The rear end of a lifting arm's forearm is an open square steel tube, 60 x 60 mm with a 5 mm wall, rounded 10 outside and 5 inside at the corners. The round flange by which the forearm hangs from the elbow, 130 mm across and 20 thick, is welded on top of the tube and stands 15 mm out past this end. This part closes it for good against dust and damp, and nothing may stand out past the tube's sides, where hoses hang. It carries no load, and the forearm is painted afterwards. One goes on each arm, 40 a year.

With no load to carry, the plate only has to be easy to weld tight. It is laser-cut from 3 mm S235, which is thick enough to take a seam without burning through.

It is 55 mm square, so its edge runs along the middle of the tube's wall: 2.5 mm rests on the wall, and 2.5 mm of wall stays bare all round. The seam sits in that step and remains inside the tube's outline. The 7.5 mm corner radius is midway between the tube's 10 and 5, so the step keeps its width round the corners and the welder can go round in one run, as long as the flange is not on yet. With the flange on, the step along the top would be a slot 2.5 mm wide under 12 mm of overhang, too tight for the torch to reach its root. So this plate is welded on first, and any bead that stands above the tube's top is ground flush before the flange follows.

The part in OpenSCAD (millimetres):

```openscad
// Forearm end plate.

$fn = 96;

CAP_SHEET = 3;
FOREARM_W = 60;
FOREARM_WALL = 5;

// A flat piece: a rectangle with round corners.
module plate(outline, thickness, radius) {
    linear_extrude(thickness)
        offset(r = radius)
            square([outline.x - 2 * radius, outline.y - 2 * radius], center = true);
}

module forearm_end_plate() {
    side = FOREARM_W - FOREARM_WALL;
    plate([side, side], CAP_SHEET, 1.5 * FOREARM_WALL);
}

forearm_end_plate();
```
